- Hangs the front half of a child's pelvic belt on the waist strap that goes round it.
- The belt is 3 mm thick and 90 mm high. The strap is 50 wide and 2 thick, and lies against the belt's outside, flush with its upper edge.
- The strap must slide through when the girth is set.
- The front of the harness takes half of a 500 N child, shared by two of these: 125 N each, pulling down.
- It lies close to the child's body: no hard parts or sharp edges, and flat on the inside.
- Each sits 67 mm from the belt's middle.
- 600 a year.

A loop of soft webbing does this without a buckle. It is 25 wide and 2 thick, so 125 N makes only 2.5 MPa in one layer.

The loop folds over both edges of the belt. Outside, it stands 3 mm off the belt, which leaves a millimetre beside the 2 mm strap to slide. The pull goes from the strap's upper edge into the top fold, and from there into the seam.

Both ends turn in over the belt's edges, run 37 mm along its inside, and are box-stitched there. They stop 16 mm apart, so they never lie double against the child. Folding over both edges also keeps the belt from tipping off the strap.

The cut length is about 187 mm. Laser cutting seals the ends of the weave, so they need no hem; the piece is then folded over a form before sewing.

CAD program (build123d, mm):

```python
"""Belt keeper. Folded over both edges of the front belt, and box-stitched to its inside.

x runs forward, away from the child, and z up. The belt's outside lies at x = 145, and its edges at z = 815 and 905; y = 0 is the keeper's own middle, not the belt's."""

from math import acos, atan2, cos, hypot, pi, sin
from build123d import *

BELT_X = (-8, 145)
BELT_Z = (815, 905)
SLING_T = 3
KEEPER_W = 25
KEEPER_SEAM = 40
FOLD = 4
WEB_T = 2


def belt(circles, plane=Plane.XZ):
    """The outline that runs anticlockwise round circles (x, y, r); a negative r is a hollow, 0 a corner."""
    after = circles[1:] + circles[:1]
    normals = [atan2(b[1] - a[1], b[0] - a[0]) - acos((a[2] - b[2]) / hypot(b[0] - a[0], b[1] - a[1])) for a, b in zip(circles, after)]
    rim = lambda c, angle: (c[0] + c[2] * cos(angle), c[1] + c[2] * sin(angle))
    with BuildSketch(plane) as outline:
        with BuildLine():
            for a, b, n, m in zip(circles, after, normals, normals[1:] + normals[:1]):
                Line(rim(a, n), rim(b, n))
                if b[2]:
                    turn = (m - n) % (2 * pi) - (2 * pi if b[2] < 0 else 0)
                    ThreePointArc(rim(b, n), rim(b, n + turn / 2), rim(b, m))
        make_face()
    return outline.sketch


def rounded(corners, plane=Plane.XZ):
    """A polygon (x, y, corner radius), anticlockwise."""
    circles = []
    for before, here, after in zip(corners[-1:] + corners[:-1], corners, corners[1:] + corners[:1]):
        u, v = ((Vector(*p[:2]) - Vector(*here[:2])).normalized() for p in (before, after))
        middle = Vector(*here[:2]) + (u + v).normalized() * (here[2] / sin(acos(u.dot(v)) / 2))
        circles.append((middle.X, middle.Y, here[2] if v.cross(u).Z > 0 else -here[2]))
    return belt(circles, plane)


def strip(points, radii, t, plane):
    """The edge view of a bent strip: its middle line runs through points, with these inside radii."""
    ways = [(Vector(*b) - Vector(*a)).normalized() for a, b in zip(points, points[1:])]
    lefts = [Vector(-w.Y, w.X) for w in ways]
    sides = []
    for side in (-1, 1):
        row = [(Vector(*points[0]) + lefts[0] * (side * t / 2), 0)]
        for p, r, a, b, m, n in zip(points[1:], radii, ways, ways[1:], lefts, lefts[1:]):
            inside = a.cross(b).Z * side > 0
            row.append((Vector(*p) + (m + n) * (side * t / 2 / (1 + m.dot(n))), r if inside else r + t))
        sides.append(row + [(Vector(*points[-1]) + lefts[-1] * (side * t / 2), 0)])
    return rounded([(p.X, p.Y, r) for p, r in sides[0] + sides[1][::-1]], plane)


inner, (z0, z1) = BELT_X[1] - SLING_T - WEB_T / 2, (BELT_Z[0] - 1.5 * WEB_T, BELT_Z[1] + 1.5 * WEB_T)
line = [(inner, z0 + KEEPER_SEAM), (inner, z0), (inner + 2 * FOLD, z0), (inner + 2 * FOLD, z1), (inner, z1), (inner, z1 - KEEPER_SEAM)]
with BuildPart() as keeper:
    extrude(strip(line, [WEB_T] * 4, WEB_T, Plane.XZ), KEEPER_W / 2, both=True)

result = keeper.part
```
